Toy dog, driven wheel: its gearing locks, yet children push the dog along. This part joins spindle and wheel and must slip before the gears suffer. Distances run outward along the axle from the wheel's centre.

- Spindle: hexagon, 5.5 mm across flats, from a 7 mm round shoulder at 17.3 to 19.6, with a pilot for a 2.3 mm screw that has a 5.2 mm washer head.
- Fixed bearing tube round the spindle: 9.8 mm across, ends at 17.2. Its plate lies at 7.8; on it a post for a gear's pin, 4.6 mm across and 12.6 mm from the axle, rises to 9.1.
- Wheel, ABS, to be carried by this part: a 13.3 mm bore from 13.8 outward, and a 4.3 mm bore from 20.85 to 22.55.
- Drum inside the wheel: 30.6 mm bore from 9.3 outward, with 18 notches about 0.45 mm deep, flanks at 25 degrees.
- Slip near 0.14 N m; the stalled motor gives 0.06.
- 200,000 a year.

One acetal piece does three jobs: it grips the spindle, carries the wheel and slips. Acetal is springy and runs dry against the ABS wheel.

The spring is a ring 0.9 mm thick and 4 mm wide, held by a bar across its diameter. Two lobes at right angles to the bar bite 0.35 mm into the drum's notches, where the ring gives most. About 7 N lifts a lobe. With 25-degree flanks and 9 degrees of friction that is 4.7 N sideways, and 2 x 4.7 N x 15.4 mm gives 0.145 N m.

In the middle a cap fits the hexagon, and its skirt passes outside the fixed tube with 0.4 mm to spare. The wheel rides on the skirt, 13.2 mm across, and on a 4.2 mm nose, two places well apart. The screw clamps the nose, not the wheel, which keeps 0.1 mm of end play under the washer head.

CAD program (FreeCAD, mm):

```python
"""Wheel clutch. A cap that the wheel's screw clamps on the spindle's hexagon. A bar carries its springy ring, whose two lobes click round the wheel's drum."""

import math
import FreeCAD as App
import Part
from FreeCAD import Vector

CORE_DRAFT = 0.7
PIN_DRAFT = 0.55
PLAY = 0.1
LEAD = 0.3
SMALL_SCREW = (2.3, 1.8, 2.6, 4.9, 5.0)
SPINDLE = (7, 17.3, 19.6)
SPINDLE_HEX = 5.5
SLIP_RING = (14.1, 15)
SLIP_FACES = (9.5, 13.5)
SLIP_BAR = 1.6
SLIP_DRUM = (15.3, 16.9)
SLIP_BITE, SLIP_FLANK, SLIP_CREST = 0.35, 25, 1.2
SLIP_SKIRT, SLIP_NOSE = (10.7, 13.2), (4.2, 20.8, 22.6)  # inside and outside; across, foot, top; the wheel rides on both

AXIS = Vector(0, 0, 1)


def tan(degrees):
    return math.tan(math.radians(degrees))


def polar(radius, degrees, z):
    return Vector(radius * math.cos(math.radians(degrees)), radius * math.sin(math.radians(degrees)), z)


def outline(points):
    return Part.makePolygon([*points, points[0]])


def hexagon(flats, z0, z1, draft):
    """A hexagonal prism, flats across at z0, that widens by the draft toward z1."""
    wide = flats + 2 * abs(z1 - z0) * tan(draft)
    ends = [outline([polar(across / math.sqrt(3), 60 * k, z) for k in range(6)]) for across, z in sorted([(flats, z0), (wide, z1)], key=lambda end: end[1])]
    return Part.makeLoft(ends, True, True)


def lead_in(mouth, d, deep=LEAD):
    """The chamfer at the mouth of a bore that runs upward."""
    high = deep + 0.3
    return Part.makeCone(d / 2 - 0.2 + high, d / 2 - 0.2, high, Vector(0, 0, mouth - 0.1))


def wheel_lobe(z0, z1):
    """A lobe on X."""
    root, crest = SLIP_RING[1] - 0.4, SLIP_DRUM[0] + SLIP_BITE
    tip = SLIP_CREST / 2
    base = tip + (crest - root) / tan(SLIP_FLANK)
    points = [Vector(root, -base, z0), Vector(crest, -tip, z0), Vector(crest, tip, z0), Vector(root, base, z0)]
    return Part.Face(outline(points)).extrude(Vector(0, 0, z1 - z0))


(low, high), (inner, outer), (nose, foot, top), (_, start, end) = SLIP_FACES, (d / 2 for d in SLIP_SKIRT), SLIP_NOSE, SPINDLE
hole, shoulder, lean = SMALL_SCREW[0] / 2 + PLAY, start + 1.4, tan(PIN_DRAFT)
thick, base = high - low, Vector(0, 0, low)

# The springy ring, its lobes and the bar; the inside's seam lies within the bar
inside = Part.makeCylinder(SLIP_RING[0], thick, base).rotated(Vector(0, 0, 0), AXIS, 90)
ring = Part.makeCylinder(SLIP_RING[1], thick, base).cut(inside)
lobe = wheel_lobe(low, high)
length = sum(SLIP_RING)
bar = Part.makeBox(SLIP_BAR, length, thick, Vector(-SLIP_BAR / 2, -length / 2, low))
spring = ring.multiFuse([lobe, lobe.rotated(Vector(0, 0, 0), AXIS, 180), bar])
spring = spring.cut(Part.makeCylinder((inner + outer) / 2, thick, base))

# The cap, with its skirt and nose
profile = [(inner + (start - low) * lean, low), (outer, low), (outer, high), (outer - (shoulder - high) * lean, shoulder - LEAD), (outer - 0.5, shoulder), (4.5, shoulder + 0.4), (4.3, foot), (nose / 2, foot),
           (nose / 2, top - 0.2), (nose / 2 - 0.2, top), (hole, top), (hole, start), (inner, start)]
cap = Part.Face(outline([Vector(0, r, z) for r, z in profile])).revolve(Vector(0, 0, 0), AXIS, 360)

clutch = spring.fuse(cap).removeSplitter()
clutch = clutch.cut(hexagon(SPINDLE_HEX + PLAY / 2, end + PLAY, start - 1, CORE_DRAFT))
clutch = clutch.cut(lead_in(start, SPINDLE_HEX + PLAY))

result = clutch
Part.show(result)
```
